A 100 W motor drives a toothed belt inside a robot's forearm. This part holds the motor and lets the belt be tensioned by at least 1.5 mm each way along x. Measure from the motor's axis. The motor has a 50 mm pilot 2.5 mm high, and four M4 screws on a 70 mm circle at 45° that enter from its own side. It hangs through an opening 68 mm long and 63 mm high in the floor of a pocket. M4 threads in that floor lie at x = ±42, 11 mm above and below. The pocket is 68 mm high, and its end is a 34 mm radius centred at x = −27. The belt runs 11 mm above the floor and pulls 40 N at peak torque, plus its tension. Two per robot, 2,400 a year.

The motor's screws come from behind, so the plate itself must hold their threads. In 4.76 mm steel an M4 screw finds about one diameter of thread, enough for a small motor. S235 plate is laser-cut, tapped and zinc plated.

Four slots, 4.8 mm wide and 7.8 mm long, lie over the floor's threads and give the plate the 1.5 mm each way. The 50.3 mm bore centres the motor's pilot.

The plate is 100 mm long and 62 mm high, and bears on the floor at both ends of the opening. Its corners are cut off because the pocket's end is round: a square corner would lie 39 mm from the centre of that 34 mm radius. With this thickness the screw heads stay below the belt.

The part in CadQuery (millimetres):

```python
"""Motor plate."""

import cadquery as cq

MOTOR_100_PILOT, MOTOR_100_PCD = 50, 70

MOTOR_PLATE_T = 4.76
PLATE_SLOTS = [(u, v) for u in (-42, 42) for v in (-11, 11)]
MOTOR_PLATE = [(-50, -19), (-31, -31), (31, -31), (50, -19), (50, 19), (31, 31), (-31, 31), (-50, 19)]

result = (
    cq.Workplane("XY")
    .polyline(MOTOR_PLATE).close()
    .extrude(MOTOR_PLATE_T)
    .edges("|Z").fillet(4)
    .faces(">Z").workplane(origin=(0, 0, 0))
    .pushPoints(PLATE_SLOTS).slot2D(3 + 2 * 2.4, 2 * 2.4).cutThruAll()
    .faces(">Z").workplane(origin=(0, 0, 0))
    .hole(MOTOR_100_PILOT + 0.3)
    .faces(">Z").workplane(origin=(0, 0, 0))
    .polarArray(MOTOR_100_PCD / 2, 45, 360, 4).hole(4)
)
```
